A breaker's trip and close solenoids each need a moving iron core that makes a 10 mm stroke forward and pushes a lever by a 4 mm brass pin, which it carries. From the front face of the steel yoke, the fixed core's end is a hollow cone, 7.5 mm wide at 8.5 mm depth and 11.5 mm at 14 mm, with a 12.7 mm rim; the plunger slides in a bobbin with a 12.9 mm bore and passes the yoke's rear leg, from 39 to 42 mm, in a 13 mm hole. A return spring of 5.7 mm outside diameter ends at 30.5 mm and the brass pin at 42 mm, both with the plunger at rest; the magnet must start with 55 N, in 50 ms pulses, and 3,000 plungers are needed yearly.

Flux has to cross the working gap at the start of the stroke, when it is widest. A flat face would leave 10 mm of air. A cone that matches the core's, about 20 degrees to the axis, brings the iron nearer. It is only 5.5 mm long, so at rest it still stands clear of the core's hollow: the edge of its tip lies 4.5 mm behind the core's rim and 2 mm further in, which leaves sqrt(4.5² + 2²) = 4.9 mm of air at the nearest. That is about half of the flat face's gap, so the pull begins higher.

The plunger is 12.7 mm bright bar in free-cutting steel, turned in one go. It carries flux well enough for short DC pulses. It runs from 18.5 to 52 mm at rest, so that at the end of the stroke its tail is still level with the yoke's outer face and the rear leg stays filled.

The front is drilled 6 mm wide for the return spring, down to 30.5 mm. Behind it a 3.97 mm reamed hole grips the brass pin over 11.5 mm. That leaves only 0.75 mm of wall at the cone's tip.

The model, in CadQuery:

```python
"""Coil plunger."""

import cadquery as cq

PRESS = 0.03
LEAD_IN = 0.5
RELEASE_Y = 45
RELEASE_W = 8
COIL_Y = 53
COIL_TRAVEL = 10
YOKE_L = 42
PLUNGER_D = 12.7
CORE_CONE = (8.5, 14)
CONE_ENDS = (7.5, 11.5)
PUSH_PIN_D, PUSH_PIN, COIL_SPRING = 4, (RELEASE_Y + RELEASE_W / 2 + 0.3 - COIL_Y, 42), (7.5, 30.5)


def drill(diameter, end):
    return cq.Workplane("XY").circle(diameter / 2).extrude(end)


def pole_face(gap):
    """The cone of core and plunger, from its tip outward; it gives force at the start of the stroke."""
    (tip, foot), (floor, rim) = CONE_ENDS, CORE_CONE
    return (tip / 2, floor + gap), (foot / 2, rim + gap), (PLUNGER_D / 2, rim + gap)


def make_coil_plunger():
    tail, radius = YOKE_L + COIL_TRAVEL, PLUNGER_D / 2
    return (
        cq.Workplane("XZ")
        .polyline([
            (0, CORE_CONE[0] + COIL_TRAVEL),
            *pole_face(COIL_TRAVEL),
            (radius, tail - LEAD_IN),
            (radius - LEAD_IN, tail),
            (0, tail),
        ])
        .close()
        .revolve(360, (0, 0, 0), (0, 1, 0))
        .cut(drill(6, COIL_SPRING[1]))
        .cut(drill(PUSH_PIN_D - PRESS, PUSH_PIN[1]))
        .cut(drill(PUSH_PIN_D - 0.2, PUSH_PIN[1] + 1))
    )


result = make_coil_plunger()
```
